A sliding pressure bar runs in a stepped guide block, 70 mm wide and 109 mm high, that is open toward the blade. The part wanted here closes that opening and keeps the bar in. From the block's lower edge, two M8 screws come through at 93 mm, spaced 46 mm apart, and hold both pieces. A return spring with a 20 mm washer works in the block from 82 mm upward; it stands out past the block's front and has to be fitted from above. The knife passes 32 mm in front of the block, and the screw heads need 8 mm of that. Allow 200 N outward at the lower edge when a sheet knocks the bar. There are two guides on each of 200 machines, so 400 a year.

All the sliding fit is in the block's step, so this can be a flat plate, laser-cut from 8 mm S235 with no machining.

It covers the block's full 70 × 109 mm face, which holds the bar over as much height as possible. Below its screws it acts as a short cantilever: 200 N × 93 mm = 18.6 N m, or about 58 MPa at the screws, where notch and holes leave 30 mm of width. Plate and screw heads together take 16 mm, half of the room before the knife.

A notch 22 mm wide runs from 82 mm up to the top edge and clears the spring and its washer. The two 9 mm holes lie either side of it. All corners, inside the notch too, have 4 mm radius, since hands work here when the spring is changed.

CAD program (OpenSCAD, mm):

```openscad
// Keep plate. Origin: the middle of its lower edge on the guide block. The notch clears the spring.

$fn = 96;

CLEARANCE = 9;  // M8, ISO 273 medium
TABLE_H = 760;
BEAM_Z = 775;
PRESSER_H = 80;
PRESSER_GAP = 5;
RUBBER_T = 4;
PRESSER_Z = TABLE_H + PRESSER_GAP + RUBBER_T;
PRESSER_TOP = PRESSER_Z + PRESSER_H;
BLOCK_W = 70;
BLOCK_H = 109;
BLOCK_BRIDGE = 8;
KEEP_T = 8;
BLOCK_BOLTS = [-23, 23];
BLOCK_BOLT_Z = 868;
SPRING_Z = PRESSER_TOP + BLOCK_BRIDGE;
SPRING_ROOM = 22;

// Rounds the outer and the inner corners of a profile
module fillet(r) {
    offset(r = -r) offset(delta = r)
        offset(r = r) offset(delta = -r)
            children();
}

module plate() {
    difference() {
        fillet(KEEP_T / 2)
            difference() {
                translate([-BLOCK_W / 2, 0])
                    square([BLOCK_W, BLOCK_H]);
                translate([-SPRING_ROOM / 2, SPRING_Z - BEAM_Z])
                    square([SPRING_ROOM, BLOCK_H]);
            }
        for (y = BLOCK_BOLTS)
            translate([y, BLOCK_BOLT_Z - BEAM_Z])
                circle(d = CLEARANCE);
    }
}

rotate([90, 0, 90])
    linear_extrude(height = KEEP_T)
        plate();
```
